This plug backs the closing spring of a prosthetic knee's lock. It goes in from the rear, into a 7.5 mm counterbore whose face is the datum; below that face an M6x0.75 thread runs 5.2 mm deep. The spring is 4.9 mm outside and 3.3 mm inside, 11.9 mm long when free, with a rate of 8.7 N/mm. Its far end rests 13.65 mm below the datum, and it must press there with about 17 N, rising to 36 N in use, without any setting by the assembler. A 2.8 mm pin inside the spring slides 2.2 mm and needs guiding at this end; its tail comes to 1.1 mm above the datum and should stay covered. Wet with sweat at times. Make 1,500 a year.

To press with 17 N the spring must be 11.9 − 17 / 8.7 = 9.95 mm long. That puts the plug's inner end 3.7 mm below the datum, and this becomes the length under its head. Screwed home on the head, it gives the right force every time, with nothing to adjust.

The head is 7 mm across, to enter the counterbore, and 1.2 mm high, which just covers the pin's tail. Below it a relief, 5 mm across and 1.1 mm long, lets the thread run out so that the head can seat. The 2.6 mm of thread left is ample for 36 N.

A 2.9 mm hole right through guides the 2.8 mm pin. The 3 mm hexagon socket is on the same axis and only 2 mm deep, so that a plain length of bore remains under it. The forces are small and the place is damp, so free-cutting 303 stainless, turned from bar in one grip, does well.

CAD program (CadQuery, mm):

```python
"""Spring screw. M6 x 0.75, screwed home on its head; the guide pin's stem passes right through it. Its origin is under the head"""

import math

import cadquery as cq

spring_thread = 6
plug_l, plug_relief_d, plug_relief_l, plug_head_d, plug_head_l, plug_chamfer = 3.7, 5, 1.1, 7, 1.2, 0.5
plug_bore, plug_key, plug_socket_l = 2.9, 3, 2

result = (
    cq.Workplane("XY")
    .circle(plug_head_d / 2)
    .extrude(plug_head_l)
    .faces("<Z")
    .workplane()
    .circle(plug_relief_d / 2)
    .extrude(plug_relief_l)
    .faces("<Z")
    .workplane()
    .circle(spring_thread / 2)
    .extrude(plug_l - plug_relief_l)
    .faces("<Z or >Z")
    .edges()
    .chamfer(plug_chamfer)
    .faces(">Z")
    .workplane()
    .hole(plug_bore)
    .faces(">Z")
    .workplane()
    .polygon(6, plug_key / math.cos(math.pi / 6))
    .cutBlind(-plug_socket_l)
)
```
